We need the piece that ties the two sides of a mannequin's stand together. Each side is a square steel socket, 40 x 40 mm outside with a 1.5 mm wall and 242 mm long. The sockets lie flat and parallel, with their centre lines 220 mm apart and their undersides 17 mm above the road. Two of your pieces join them, centred 64 and 164 mm from the sockets' front ends.

Stay within the sockets' height: shoes stand on top, and the road is close below. When wind is about to tip the figure, up to 38 N m acts across the stand; let the two pieces share it. The stand lives outdoors in rain and road salt. We build 400 stands, so 800 pieces a year.

The gap between the sockets' inner faces is 220 − 40 = 180 mm, so that is the length, sawn square at both ends and welded in. I use 30 x 30 x 2 mm tube in S235. Centred on the 40 mm socket, it leaves a 5 mm ledge above and below for the fillet weld and stays inside the socket's height.

Each piece takes 19 N m. On the weakest section, about 1,440 mm³ at a drain hole, that is 13 MPa, so strength doesn't decide the size.

Salt and rain call for zinc, plated after welding so that the seams are covered too. By then the sockets have closed both ends of the tube. Two 10 mm holes in the underside, 20 mm from each end, let the plating bath in and out, and later let water drain.

The part in CadQuery (millimetres):

```python
"""Cross member, drawn standing on one end at Z = 0. In the stand it lies flat, with the +Y face and its drain holes underneath."""

import cadquery as cq

DRAIN_D = 10
TUBE_WALL, TUBE_R, TRACK = 2, 3, 220
SOCKET = 40  # 2 of play round the rail, for the tubes' tolerance and seam
CROSS_L = TRACK - SOCKET
TUBE = 30


def square_bar(size, radius, length):
    return cq.Workplane("XY").box(size, size, length, centered=(True, True, False)).edges("|Z").fillet(radius)


drains = (
    cq.Workplane("XZ", origin=(0, TUBE / 2, 0))
    .pushPoints([(0, z) for z in (20, CROSS_L - 20)])
    .circle(DRAIN_D / 2)
    .extrude(TUBE / 2)
)

result = (
    square_bar(TUBE, TUBE_R, CROSS_L)
    .cut(square_bar(TUBE - 2 * TUBE_WALL, TUBE_R - TUBE_WALL, CROSS_L))
    .cut(drains)
)
```
